- Turns a slider's ball screw from a belt, at the motor's own speed: up to 4,200 rpm and 0.12 N m, in both directions, without slip.
- Shaft: 5 mm across, 8.8 mm long from its step, with a flat 2 mm from the axis. Distances run from that step.
- Belt: round teeth of 2 mm pitch, 4 mm wide, 64 teeth, its middle at 6.4 mm. The other pulley has 24 teeth, stands 40 mm away and guides the belt on both sides.
- A fixed ring lies 0.4 mm behind the step; a cover lies at 11.6 mm. The case leaves 12 mm round the axis.
- Must come off for service.
- 10,000 a year, in a closed dry case.

Equal speed, with this belt and centre distance, fixes 24 teeth. They are milled into a turned blank of 6061-T6, 14.8 mm across the tips. Aluminium keeps the inertia low, and the tooth load is only 0.12 / 0.0076 = 16 N.

The toothed part is 4.8 mm wide, so the belt has 0.4 mm on each side. The other pulley guides the belt, so this one needs no flange at its outer end and the belt slips on from there.

Behind the teeth is a hub 17 mm across and 4 mm long. It gives an M2.5 set screw 6 mm of wall to hold in, and the screw stays below the surface. The screw presses on the shaft's flat, which carries the torque in both directions and lets the pulley come off again. The bore is 5.02 mm, a close sliding fit.

The part in CadQuery (millimetres):

```python
"""Screw pulley."""

import math
import cadquery as cq

LEAD_IN = 0.3
SHAFT_D = 5
BELT_PITCH = 2
TEETH = 24
BELT_LAND = 0.25
PITCH_R = TEETH * BELT_PITCH / (2 * math.pi)
TIP_R = PITCH_R - BELT_LAND
GROOVE_DEPTH, GROOVE_R, GROOVE_ANGLE = 0.76, 0.6, 20
HUB_D, HUB_L, FACE_L = 17, 4, 4.8

GROOVE_PHASE = 180 / TEETH


def groove_points():
    """A groove that lies on +x: its mouth, the start and the end of its round root, and its mouth again."""
    a, centre = math.radians(GROOVE_ANGLE), TIP_R - GROOVE_DEPTH + GROOVE_R
    x, y = centre - GROOVE_R * math.sin(a), GROOVE_R * math.cos(a)
    out = (TIP_R + 1, y + (TIP_R + 1 - x) * math.tan(a))
    return [out, (x, y), (x, -y), (out[0], -out[1])]


bore, points = SHAFT_D / 2 + 0.01, groove_points()
groove = (
    cq.Workplane("XY", origin=(0, 0, HUB_L))
    .moveTo(*points[2])
    .lineTo(*points[3])
    .lineTo(*points[0])
    .lineTo(*points[1])
    .threePointArc((TIP_R - GROOVE_DEPTH, 0), points[2])
    .close()
    .extrude(FACE_L)
    .val()
)
grooves = (
    cq.Workplane("XY")
    .polarArray(0, GROOVE_PHASE, 360, TEETH)
    .eachpoint(lambda loc: groove.moved(loc))
)

# set screw
set_screw = cq.Workplane("XZ", origin=(0, 0, HUB_L / 2)).circle(2.5 / 2).extrude(-HUB_D / 2)

wheel = (
    cq.Workplane("XZ")
    .polyline([
        (bore, LEAD_IN),
        (bore + LEAD_IN, 0),
        (HUB_D / 2 - 0.2, 0),
        (HUB_D / 2, 0.2),
        (HUB_D / 2, HUB_L),
        (TIP_R, HUB_L),
        (TIP_R, HUB_L + FACE_L),
        (bore, HUB_L + FACE_L),
    ])
    .close()
    .revolve(360, (0, 0, 0), (0, 1, 0))
    .cut(grooves)
    .cut(set_screw)
)

result = wheel
```
